This is the fixed magnet body of a spring-applied brake in a motor: it houses coil and springs, and pulls a steel armature across 0.2 mm. The datum is the face toward the armature. The back rests on a housing seat at 27 mm, inside a 106 mm bore, with three M4 threads on a 97 mm circle.

The coil on its bobbin measures 60.5 to 87 mm in diameter and 20 mm in length; its leads leave sideways 18 mm from the datum in a 4 mm sleeve, 15° anticlockwise from one of the housing's threads as seen from the armature. Six springs, 6.7 mm across, must be 17.2 mm long with the brake shut, and press with 720 N together. Three M4 screws from the armature's side hold the brake together on a 95 mm circle and reach 10.2 mm in. A 38 mm hub turns inside; a 40 mm bearing passes through. Slip torque: 23 N m. Yearly quantity: 30,000.

The body is the magnet's iron path, so it is low-carbon S235. A forged ring saves cutting the middle out of solid bar; it is then turned all over.

The coil's groove runs from 60 to 88 mm and is 20.5 deep, which leaves 0.5 mm over the bobbin: 0.25 mm of potting, and 0.25 mm free below the pole face. Behind it stands a 6.5 mm back. The 42 mm bore lets the bearing pass with 1 mm a side, and clears the hub by 2 mm.

Six pockets, 7 mm wide and 17 deep, lie in the outer pole on the 97 mm circle; with the 0.2 mm gap they give the springs their length. They leave only 1.0 mm of wall to the coil and 0.75 mm outside, the price of keeping the springs out of the winding. Three through holes and three M4 threads, 11.5 deep, alternate between them.

At the back a 105.9 mm register centres the cup in the housing. A 3.8 mm side hole squeezes the leads' sleeve.

The model, in FreeCAD:

```python
"""Field cup. z = 0 is the pole face."""

import math
import FreeCAD as App
import Part
from FreeCAD import Vector

LEAD = 0.5  # lead-in chamfer
CLEAR = {3: 3.4, 4: 4.5, 6: 6.6}  # clearance holes
PITCH = {3: 0.5, 4: 0.7, 5: 0.8, 6: 1.0}
BRAKE_LEADS_AT = 125
BRAKE_D = 106
BRAKE_BORE = 42
CUP_L = 27
CUP_BACK = 134
CUP_PLAY = 0.1
CUP_D, CUP_REGISTER_L = 105.5, 6
SLEEVE, RUBBER_FIT = (3, 4), 0.2  # round the coil's leads; oversize of rubber in its hole
COIL_GROOVE = (60, 88)
COIL_DEPTH = 20.5
LEAD_HOLE_D = SLEEVE[1] - RUBBER_FIT
BRAKE_PCD = 97
SPACER_PCD = 95
SPRING_ANGLES, SPACER_ANGLES, FIXING_ANGLES = range(15, 360, 60), (45, 165, 285), (105, 225, 345)
POCKET_D = 7
POCKET_DEPTH = 17
SPACER_TAP = 11.5
CUP_AT = CUP_BACK - CUP_L


def slope(height, angle):
    return height * math.tan(math.radians(angle))


def polar(radius, angle):
    return Vector(radius * math.cos(math.radians(angle)), radius * math.sin(math.radians(angle)), 0)


def section(*points):
    """A half section through (radius, z) points, to be revolved."""
    corners = [Vector(r, 0, z) for r, z in points]
    return Part.Face(Part.makePolygon(corners + corners[:1]))


def tapped(m, depth):
    """A blind thread going down from z = 0, with the core hole and its point below."""
    core, drilled = (m - PITCH[m]) / 2, drill_depth(m, depth)
    profile = section((0, 0), (m / 2, 0), (m / 2, -depth), (core, -depth), (core, -drilled), (0, -drilled - slope(core, 20)))
    return profile.revolve(Vector(0, 0, 0), Vector(0, 0, 1), 360)


def drill_depth(m, depth):
    return depth + 2 * PITCH[m]


bore_r = BRAKE_BORE / 2
groove_in, groove_out = COIL_GROOVE[0] / 2, COIL_GROOVE[1] / 2
register_r = (BRAKE_D - CUP_PLAY) / 2

cup = section(
    (bore_r, 0),
    (groove_in, 0),
    (groove_in, COIL_DEPTH),
    (groove_out, COIL_DEPTH),
    (groove_out, 0),
    (CUP_D / 2, 0),
    (CUP_D / 2, CUP_L - CUP_REGISTER_L),
    (register_r, CUP_L - CUP_REGISTER_L),
    (register_r, CUP_L - LEAD),
    (register_r - LEAD, CUP_L),
    (bore_r + LEAD, CUP_L),
    (bore_r, CUP_L - LEAD),
).revolve(Vector(0, 0, 0), Vector(0, 0, 1), 360)

for a in SPRING_ANGLES:
    cup = cup.cut(Part.makeCylinder(POCKET_D / 2, POCKET_DEPTH, polar(BRAKE_PCD / 2, a)))

for a in FIXING_ANGLES:
    cup = cup.cut(Part.makeCylinder(CLEAR[4] / 2, CUP_L, polar(BRAKE_PCD / 2, a)))

spacer_hole = tapped(4, SPACER_TAP).rotated(Vector(0, 0, 0), Vector(1, 0, 0), 180)
for a in SPACER_ANGLES:
    cup = cup.cut(spacer_hole.translated(polar(SPACER_PCD / 2, a)))

lead_hole = Part.makeCylinder(
    LEAD_HOLE_D / 2,
    (BRAKE_D - COIL_GROOVE[1]) / 2 + 1,
    Vector(0, BRAKE_D / 2, BRAKE_LEADS_AT - CUP_AT),
    Vector(0, -1, 0),
)
cup = cup.cut(lead_hole)

result = cup
Part.show(result)
```
